At the back of a rotary actuator a small lever with a magnet swings, and it needs a cover that keeps fingers and chips away yet comes off without tools for adjustment. The housing has a round recess, 31.7 mm across and 2.7 mm deep, with a groove 32.7 mm across and 1.55 mm wide at its floor. Measured from that floor, the lever's hub reaches back 8.6 mm, within a radius of 9.2 mm; its arm sweeps a radius of 13.3 mm and reaches back 7.4 mm. There is no pressure inside; the surroundings are indoors at 5 to 60 °C, and the yearly need is 2,000.

Coming off by hand suggests a snap fit, and acetal keeps its spring through many removals. The cap is 31.5 mm at the rim, tapers to 28.5 mm and is 10.7 mm long with a 1.4 mm wall, which leaves 0.7 mm behind the lever.

Eight slits, 6.4 mm long, make four tabs. Two opposite tabs have barbs 0.5 mm high that must give way by 0.4 mm to pass the recess. Over 5.6 mm from root to crest the strain is about 1.5 × 1.4 × 0.4 / 5.6² = 2.7%.

The barbs are ramped on both sides, so a straight pull releases them. The slits run 3.7 mm beyond the housing, where the tabs can be pinched for a lighter pull. The mould parts at the barbs' crests and its core forms the slits, so no slides are needed. The slits also stand open 1 mm wide outside the housing, so dust gets in, and so do chips thinner than that, on edge. The cap as drawn therefore does not keep chips away. It must lose its slits and barbs and be held by an O-ring, 29 × 1 mm, in a groove round the cap 30 mm across and 1.2 mm wide, with its middle 1 mm from the rim. The ring is squeezed on its way through the recess, springs out into the housing's groove and still lets the cap be pulled off by hand; the gap beside the cap is then 0.2 mm at most. The groove leaves 0.6 mm of wall and can be turned after moulding, so the mould still needs no slides.

The model, in CadQuery:

```python
"""Rear cap."""

import math
import cadquery as cq

DRAFT = 0.7
CAP_D, CAP_TOP_D, CAP_L, CAP_SKIRT, CAP_WALL, CAP_EDGE = 31.5, 28.5, 10.7, 2.7, 1.4, 1.2
CAP_SLIT_X = 2.5
CAP_SLIT_W = 1
CAP_SLIT_L = 6.4
BARB, BARB_RAMP, BARB_L, BARB_W = 0.5, 0.75, 1.65, 3.4  # two opposite tabs have a barb, ramped both ways: the cap pulls off, more lightly when they are pinched
SIDES = (-1, 1)


def turned(points):
    """A solid of revolution about z from (radius, z) points."""
    return cq.Workplane("XZ").polyline(points).close().revolve(360, (0, 0, 0), (0, 1, 0))


def cap_outside():
    """The rim is at z = 0."""
    return [(0, 0), (CAP_D / 2, 0), (CAP_D / 2, -CAP_SKIRT), (CAP_TOP_D / 2, -CAP_L), (0, -CAP_L)]


r, lean = CAP_D / 2, CAP_SLIT_L * math.tan(math.radians(DRAFT))
inside = [
    (0, 0),
    (0, CAP_WALL - CAP_L),
    (CAP_TOP_D / 2 - CAP_WALL + 0.25, CAP_WALL - CAP_L),
    (r - CAP_WALL, -CAP_SKIRT),
    (r - CAP_WALL + lean, 0),
]
barbs = turned([(r - 1, 0), (r, 0), (r + BARB, -BARB_RAMP), (r + BARB, BARB_RAMP - BARB_L), (r, -BARB_L), (r - 1, -BARB_L)])
slit = (
    cq.Workplane("XZ")
    .polyline([
        (CAP_SLIT_W / 2 + lean, 0),
        (CAP_SLIT_W / 2, -CAP_SLIT_L),
        (-CAP_SLIT_W / 2, -CAP_SLIT_L),
        (-CAP_SLIT_W / 2 - lean, 0),
    ])
    .close()
    .extrude(CAP_D, both=True)
    .edges("|Y").edges("<Z").fillet(0.45)
)

cap = turned(cap_outside()).faces("<Z").edges().fillet(CAP_EDGE)
cap = cap.cut(turned(inside).faces("<Z").edges().fillet(0.5))
cap = cap.union(barbs.intersect(cq.Workplane("XY").box(BARB_W, 2 * CAP_D, CAP_L)))
for turn in (0, 90):
    for s in SIDES:
        cap = cap.cut(slit.translate((s * CAP_SLIT_X, 0, 0)).rotate((0, 0, 0), (0, 0, 1), turn))

result = cap
```
